Needed: the driving pulley for a 750 W servo motor that turns a robot on its base through a belt.
- Motor shaft: 19 mm, 31.5 mm long from its shoulder, with a 6 mm key standing 2.5 mm out and 25.5 mm long.
- An M5 screw in the shaft's end, with a 32 mm washer, holds the pulley.
- Belt: GT profile, 5 mm pitch, 12 mm wide, middle 25.25 mm from the shoulder; 30 teeth.
- The driven pulley guides the belt's far edge, so this one guides only the edge nearest the motor.
- The motor is slid into a belt already hanging in place.
- Torque 2.4 N m steady, 7 N m in short peaks, with frequent reversals.
- It must come off by hand for service. We build 300 arms a year, one pulley in each.

Reversals would hammer a loose key, yet the pulley has to slide off by hand. I make the keyway a sliding fit, 6.07 mm wide, and let the end screw do the holding. The pulley is 32 mm long on 31.5 mm of shaft, so the washer presses on the pulley and clamps it to the shoulder.

Should the clamp slip, the key carries 7 / 0.0095 = 737 N on 25.5 × 2.5 mm, about 12 MPa. That is easy for 6061-T6, which also adds little inertia.

The belt runs far out on the shaft, so a plain 32 mm hub fills the first 17 mm. It leaves 3.8 mm of metal over the keyway. One flange, 51.6 mm across, follows on the motor's side; the other end is open so that the teeth can enter the hanging belt.

The body is turned, the teeth milled and the keyway broached.

The part in build123d (millimetres):

```python
"""Pulley 80."""

import math
from collections import namedtuple
from build123d import *

STOCK = 2
LEAD = 0.5  # lead-in chamfer
PITCH = {3: 0.5, 4: 0.7, 5: 0.8, 6: 1, 8: 1.25, 12: 1.75}
CLEARANCE = {3: 3.4, 4: 4.5, 5: 5.5, 6: 6.6, 8: 9}
DRILL_POINT = 140
KEY_RISE = {3: 1.2, 5: 2, 6: 2.5}  # DIN 6885: how far the key stands out of the shaft
KEYWAY = {3: 3.06, 5: 5.07, 6: 6.07}  # DIN 6885 sliding fit, D10: a pulley goes on by hand, and its end screw clamps it to the shoulder without play
Belt = namedtuple("Belt", "pitch root depth crest flare line back width")
BELT_WIDE = Belt(5, 1.55, 1.95, 0.5, 0.08, 0.57, 1.7, 12)
Pulley = namedtuple("Pulley", "belt teeth bore hub length key tip washer")  # the end washer is thick enough to carry its screw's preload across the bore
PULLEY_80 = Pulley(BELT_WIDE, 30, 19, 32, 32, 6, 5, 3)
PULLEY_FLANGE, PULLEY_RIM, BELT_PLAY, PULLEY_SOCKET = 1.5, 2.5, 1.5, 4
WAY = {"+X": (1, 0, 0), "-X": (-1, 0, 0), "+Y": (0, 1, 0), "-Y": (0, -1, 0), "+Z": (0, 0, 1), "-Z": (0, 0, -1)}
Holes = namedtuple("Holes", "kind points out d depth lead", defaults=[0])


def unit(way):
    return Vector(WAY[way]) if isinstance(way, str) else Vector(way).normalized()


def across(axis, level):
    """The sketch plane across an axis; its u and v run along the other two axes, in alphabetical order."""
    return {"X": Plane.YZ.offset(level), "Y": Plane.XZ.offset(-level), "Z": Plane.XY.offset(level)}[axis]


def facing(point, out, side=None):
    """The place whose z points the way out."""
    z = unit(out)
    return Location(Plane(point, x_dir=unit(side or ("+Y" if abs(z.X) > 0.9 else "+X")), z_dir=z))


def polar(r, angle, centre=(0, 0)):
    return centre[0] + r * math.cos(math.radians(angle)), centre[1] + r * math.sin(math.radians(angle))


def bolt_circle(diameter, count, start=0):
    return [polar(diameter / 2, start + 360 * k / count) for k in range(count)]


def on(place, points, z=0):
    """Points of a place's xy plane, in the frame that holds the place."""
    return [tuple((place * Pos(x, y, z)).position) for x, y in points]


def wrap(circles, inset=0):
    """The outline drawn round circles (u, v, r), anticlockwise; a negative radius bends it inward."""
    circles = [(u, v, r - inset) for u, v, r in circles]
    runs = []
    for (u0, v0, r0), (u1, v1, r1) in zip(circles, circles[1:] + circles[:1]):
        heading = math.atan2(v1 - v0, u1 - u0) + math.asin((r0 - r1) / math.hypot(u1 - u0, v1 - v0))
        right = Vector(math.sin(heading), -math.cos(heading))
        runs.append((Vector(u0, v0) + right * r0, Vector(u1, v1) + right * r1))
    edges = []
    for (a, b), (c, _) in zip(runs, runs[1:] + runs[:1]):
        edges.append(Edge.make_line(a, b))
        if (c - b).length > 1e-6:
            edges.append(Edge.make_tangent_arc(b, (b - a).normalized(), c))
    return Face(Wire(edges))


def rounded(corners, inset=0):
    """The polygon through corners (u, v, radius), anticlockwise."""
    circles = []
    for before, (u, v, r), after in zip(corners[-1:] + corners[:-1], corners, corners[1:] + corners[:1]):
        here = Vector(u, v)
        a, b = (here - Vector(before[:2])).normalized(), (Vector(after[:2]) - here).normalized()
        inward = Vector(-a.Y - b.Y, a.X + b.X) / (1 + a.dot(b))
        r = math.copysign(1, a.cross(b).Z) * r
        r = max(r - inset, 1) if r > 0 else r - inset if r else 0
        circles.append((*tuple(here + inward * (inset + r))[:2], r))
    return wrap(circles)


def oblong(u0, u1, v0, v1, r=0):
    return rounded([(u0, v0, r), (u1, v0, r), (u1, v1, r), (u0, v1, r)])


def prism(face, axis, a, b, draft=0):
    """A face drawn from level a to level b along an axis, narrowing by the draft."""
    solid = Solid.extrude_taper(face, Vector(0, 0, abs(b - a)), draft) if draft else Solid.extrude(face, Vector(0, 0, abs(b - a)))
    return across(axis, a) * (solid if (b > a) != (axis == "Y") else solid.mirror(Plane.XY))


def broken(profile):
    """A turned outline (r, z, chamfer) as plain points."""
    points = []
    for before, corner, after in zip(profile[-1:] + profile[:-1], profile, profile[1:] + profile[:1]):
        here = Vector(corner[:2])
        sides = (before, after) if corner[2:] else ()
        points += [tuple(here + (Vector(p[:2]) - here).normalized() * corner[2])[:2] for p in sides] or [corner]
    return points


def spun(profile):
    return Solid.revolve(Face(Wire.make_polygon([(r, 0, z) for r, z in broken(profile)])), 360, Axis.Z)


def turn(profile):
    """Revolves an outline (r, z, chamfer) about z."""
    with BuildSketch(Plane.XZ) as section:
        Polygon(*broken(profile), align=None)
    revolve(section.sketch, Axis.Z)


def cut(*solids):
    for solid in solids:
        add(solid, mode=Mode.SUBTRACT)


def pilot_size(holes):
    return round(holes.d - PITCH[holes.d], 2) if holes.kind.startswith("tap") else round(holes.d - 0.2, 1)


def pilot_depth(holes):
    return holes.depth + (2 * PITCH[holes.d] if holes.kind == "tap" else 1)


def hole_shapes(holes):
    r, depth, lead = holes.d / 2, holes.depth, holes.lead
    if holes.kind == "mark":
        start, end = map(Vector, holes.points)
        return [facing(start, holes.out, end - start) * prism(wrap([(0, 0, r), ((end - start).length, 0, r)]), "Z", -depth, STOCK)]
    outline = [(0, 0), (r + lead, 0), (r, -lead), (r, -depth)] if lead else [(0, 0), (r, 0), (r, -depth)]
    if holes.kind in ("tap", "ream"):
        small, deep = pilot_size(holes) / 2, pilot_depth(holes)
        outline += [(small, -depth), (small, -deep), (0, -deep - small / math.tan(math.radians(DRILL_POINT / 2)))]
    else:
        outline = [(0, 0), (r, 0), (0, -r)] if holes.kind == "sink" else outline + [(0, -depth)]
    tool = spun(outline)
    return [facing(point, holes.out) * tool for point in holes.points]


def drill(sets):
    for holes in sets:
        add(hole_shapes(holes), mode=Mode.SUBTRACT)


def clear(points, out, size, depth):
    return Holes("drill", points, out, CLEARANCE[size], depth)


def tip_radius(pulley):
    return round(pulley.teeth * pulley.belt.pitch / (2 * math.pi) - pulley.belt.line, 2)


def teeth_start(pulley):
    return pulley.length - pulley.belt.width - BELT_PLAY


def pulley_outline(pulley, reducer=None):
    r, start, bore = tip_radius(pulley), teeth_start(pulley), pulley.bore / 2
    inside = [(bore, PULLEY_SOCKET), (reducer.shaft / 2, PULLEY_SOCKET), (reducer.shaft / 2, 0, LEAD)] if reducer else [(bore, 0, 0.3)]
    return [(pulley.hub / 2, 0), (pulley.hub / 2, start - PULLEY_FLANGE), (r + PULLEY_RIM, start - PULLEY_FLANGE), (r + PULLEY_RIM, start), (r, start), (r, pulley.length), (bore, pulley.length, 0.3), *inside]


def shaft_end_holes(reducer):
    return bolt_circle((reducer.bore + reducer.shaft) / 2, 4, 45)


def pulley_holes(pulley, reducer):
    return [clear(on(Pos(0, 0, pulley.length), shaft_end_holes(reducer)), "+Z", 3, pulley.length - PULLEY_SOCKET)]


def keyway_top(shaft, key):
    return shaft / 2 + KEY_RISE[key] + 0.2


def tooth_gap(pulley):
    """A groove on +x: a round root, flared flanks, and a radius into each tip."""
    belt, tip = pulley.belt, tip_radius(pulley)
    angle = math.degrees(math.asin((belt.root + belt.crest + belt.flare) / (tip - belt.crest)))
    tips = [[(*polar(tip - belt.crest, side * angle), -belt.crest), (*polar(tip + 0.01, side * (angle + 0.5)), 0), (*polar(tip + belt.root, side * angle), 0)] for side in (-1, 1)]
    return wrap([(tip - belt.depth + belt.root, 0, belt.root), *tips[0], *tips[1][::-1]])


pulley = PULLEY_80
reducer = None

with BuildPart() as wheel:
    turn(pulley_outline(pulley, reducer))
    with BuildSketch(across("Z", teeth_start(pulley))):
        with PolarLocations(0, pulley.teeth):
            add(tooth_gap(pulley))
    extrude(amount=pulley.length, mode=Mode.SUBTRACT)
    if reducer:
        drill(pulley_holes(pulley, reducer))
    else:
        cut(prism(oblong(0, keyway_top(pulley.bore, pulley.key), -KEYWAY[pulley.key] / 2, KEYWAY[pulley.key] / 2), "Z", 0, pulley.length))

result = wheel.part
```
